A 75 g motion tracker sits on a printed nylon seat 2 mm thick. Its position feeds every recording, so it must not turn or work loose when the unit is knocked. We need a backing piece for the underside of that seat.

Take the tracker's screw as origin. It is a 1/4-20 button head screw, 9.5 mm long with an 11 mm head, and goes up through a 6.6 mm hole in the seat into a thread 7 mm deep. The tracker also has a recess, 5 mm deep, for a 4 mm pin 14 mm ahead of the screw; the seat has a loose hole there. A rib under the seat begins 6.7 mm behind the screw. Indoors, 250 a year.

Nylon creeps under a screw head, and a pin set in it would wear loose. A metal plate solves both: it spreads the clamping force and holds the pin.

I cut it by laser from 2 mm 5052 aluminium, 25.5 x 24 mm with 4 mm corners. That bears on roughly 550 mm² of nylon, where the bare head would have about 60. The rear edge stops 6.5 mm behind the screw, just short of the rib, and still carries the whole 11 mm head.

The screw's hole is 6.6 mm, as cut. The pin's hole is drilled and reamed to 3.98 mm, for a press fit that a laser-cut edge wouldn't give. A pin 8 mm long then passes plate and seat and stands 4 mm into the tracker's recess. With plate and seat together 4 mm thick, the screw still has 5.5 mm of thread and doesn't reach the bottom.

The model, in CadQuery:

```python
"""Tracker plate."""

import cadquery as cq

PRESS = 0.02  # the pin's hole is reamed this much under size, for a press fit
TRIPOD_CLEAR = 6.6
PIN_U = -14
PIN_D = 4
TRACKER_PLATE_U, TRACKER_PLATE_W, TRACKER_PLATE_T, TRACKER_PLATE_R = (-19, 6.5), 24, 2, 4

front, rear = TRACKER_PLATE_U

result = (
    cq.Workplane("XY")
    .center((front + rear) / 2, 0)
    .rect(rear - front, TRACKER_PLATE_W)
    .extrude(TRACKER_PLATE_T)
    .edges("|Z")
    .fillet(TRACKER_PLATE_R)
)
tripod_hole = cq.Workplane("XY").circle(TRIPOD_CLEAR / 2).extrude(TRACKER_PLATE_T)
pin_hole = cq.Workplane("XY").center(PIN_U, 0).circle((PIN_D - PRESS) / 2).extrude(TRACKER_PLATE_T)

result = result.cut(tripod_hole).cut(pin_hole)
```
